A field robot's side frame has two horizontal rails, one above the other. This post joins them and carries one side of a wheel's drive unit below the lower rail.

Measured down from the top rail's axis:
- Top rail: 28.6 mm round, crossing the post's axis at right angles; welded joint.
- Lower rail: 28.6 mm round, lying against the post's outer face, axis at 256 mm; welded joint.
- Drive plate: flat on the same outer face, held by M6 bolts at 312 and 352 mm. The plate slides for adjustment, so the bolts are pulled tight and must not crush the post.
- Room: down to 480 mm.

Loads at 332 mm, at peak drive: 560 N along the rails and 590 N square to the outer face. Both come from the pull of the wheel's chain, so they rise and fall but never reverse.

Outdoor use in mud and rain. 160 a year.

The drive plate needs a flat face and the lower rail needs something flat to lie on, so the post is square tube: 25.4 mm with a 1.5 mm wall, in S235, which welds easily.

The load acts 76 mm below the lower rail. That gives 43 and 45 N m in the two directions. On a section modulus of about 1,000 mm³ they add to roughly 88 MPa at a corner, well under 235. The pull comes and goes, so the weld at the lower rail must also last: taken at 63 MPa for two million cycles, it stands about 700,000 full pulls, or 7,000 days at a hundred a day.

The tube is sawn to end 455 mm below the top rail's axis. Its upper end is coped to the 28.6 mm rail, so the weld closes on a fitted joint.

At each bolt the outer wall has a 6.6 mm hole and the inner wall a 10 mm one. A sleeve can then be pressed in from the inner side and bear against the outer wall, taking the squeeze past the hollow section. Powder coat goes on after welding.

CAD program (FreeCAD, mm):

```python
"""Upright, drawn lying along x: x = 0 is the top rail's axis, +x runs down the post and +y points to its inner face."""

import FreeCAD as App
import Part
from FreeCAD import Vector

CLEAR = {3: 3.4, 4: 4.5, 5: 5.5, 6: 6.6, 8: 9}
DECK_T = 12
DECK_TOP = 762
DECK_UNDER = DECK_TOP - DECK_T
SQUARE = 25.4
UPRIGHT_WALL = 1.5
SQUARE_R = 3
CRUSH_HOLE = {6: 10, 8: 13}
RAIL_D = 28.575
TOP_RAIL_Z = DECK_UNDER - SQUARE / 2
MOTOR = (184, 405)
UPRIGHT_FOOT = 282
UPRIGHT_L = TOP_RAIL_Z - UPRIGHT_FOOT
MOTOR_BOLT_DZ = 20
UPRIGHT_BOLTS = [TOP_RAIL_Z - MOTOR[1] + a * MOTOR_BOLT_DZ for a in (-1, 1)]


def rounded_bar(size, radius, length):
    bar = Part.makeBox(length, size, size, Vector(0, -size / 2, -size / 2))
    return bar.makeFillet(radius, [e for e in bar.Edges if e.BoundBox.XLength > length / 2])


def square_tube(wall, length):
    outer = rounded_bar(SQUARE, SQUARE_R, length)
    return outer.cut(rounded_bar(SQUARE - 2 * wall, SQUARE_R - wall, length))


def cope(tube, host_d):
    """Fits the end of a tube along x to a tube along z whose axis crosses it at x = 0."""
    host = Part.makeCylinder(host_d / 2, 6 * host_d, Vector(0, 0, -3 * host_d))
    host.rotate(Vector(0, 0, 0), Vector(0, 0, 1), 180)  # seam on the side away from the tube
    return tube.cut(host)


upright = cope(square_tube(UPRIGHT_WALL, UPRIGHT_L), RAIL_D)
for x in UPRIGHT_BOLTS:
    upright = upright.cut(Part.makeCylinder(CLEAR[6] / 2, 2 * SQUARE, Vector(x, -SQUARE, 0), Vector(0, 1, 0)))
    upright = upright.cut(Part.makeCylinder(CRUSH_HOLE[6] / 2, SQUARE, Vector(x, 0, 0), Vector(0, 1, 0)))

result = upright
Part.show(result)
```
